- A pipe's end turns against this part while a groove is rolled, and so it sets how far the groove lies from the end: 15.9 ± 0.76 mm.
- It sits on a machined seat, round below with 55 mm radius about the drive shaft's axis, with straight sides above, and ending in a straight edge 38.5 mm above that axis. The casting's draft leaves the boss under it only 53.35 mm in radius, save where the side bosses join it.
- The groove's near edge is 18.94 mm in front of the seat.
- The slide block, 50.8 mm wide, runs up and down with its back 3.3 mm in front of the seat, and comes down to 24.5 mm above the axis.
- The shaft passes through, 34 mm thick at the seat and 33 mm or less from 0.5 mm in front of it.
- The seat has four M6 threads, 36 mm to each side and 25.5 mm above and below the axis, with 90° countersinks 9 mm wide at their mouths.
- Pipes are 42.2 to 168.3 mm outside, with bores from 35 mm, and hang on a 30 mm nose. Their cut ends may carry burrs.
- It also covers the needle bearing behind it. Yearly need: 1,000.

The distance decides the thickness: 18.94 − 15.9 = 3.04 mm. That leaves 0.26 mm to the slide block's back, so a thicker or warped plate would rub on it. Burred pipe ends scrape round on the face, so I use C45 steel, hardened to 42 HRC and blackened. The outline is laser cut, which needs no press tool.

The 35 mm hole clears the shaft by 0.5 mm all round at the seat, and by at least 1 mm further forward. It can't be much larger: a 1¼ in pipe of 35 mm bore hangs with its outside only 18.6 mm above the axis, so at the top just 1 mm of its wall meets the plate.

Nothing may stand proud of the face, so the screws are countersunk. An M6 head is deeper than the plate, so each hole has a 13.5 mm countersink running into a 9 mm hole, and the head's lower part sits in the seat's own countersink. The laser cuts these holes 1 mm small and they are drilled to size. The outline stays 0.5 mm inside the seat's radius and 0.2 mm below its straight edge. It hangs 1.15 mm over the boss's drafted side, which does no harm.

CAD program (CadQuery, mm):

```python
"""Cover plate.

It lies with its back on XY: Z is the drive shaft's axis, pointing forward, and Y is up.
In the screws' names, Y is sideways (the program's X) and Z is up (the program's Y).
"""

import cadquery as cq

SEAT_TOP = 38.5
COVER_T, COVER_R, COVER_HOLE, COVER_SCREW_Y, COVER_SCREW_Z = 3.04, 54.5, 35, 36, 25.5
SINK_D, SINK_HOLE = 13.5, 9  # ISO 10642 M6
COVER_SCREWS = [(y * COVER_SCREW_Y, z * COVER_SCREW_Z) for y, z in ((-1, 1), (1, 1), (1, -1), (-1, -1))]


def shield(r, top):
    """Round below, square above."""
    return (
        cq.Workplane("XY")
        .moveTo(-r, 0)
        .threePointArc((0, -r), (r, 0))
        .lineTo(r, top)
        .lineTo(-r, top)
        .close()
    )


plate = (
    shield(COVER_R, SEAT_TOP - 0.2)
    .extrude(COVER_T)
    .faces(">Z")
    .workplane(origin=(0, 0, COVER_T))
    .hole(COVER_HOLE)
    .pushPoints(COVER_SCREWS)
    .cskHole(SINK_HOLE, SINK_D, 90)
)

result = plate
```
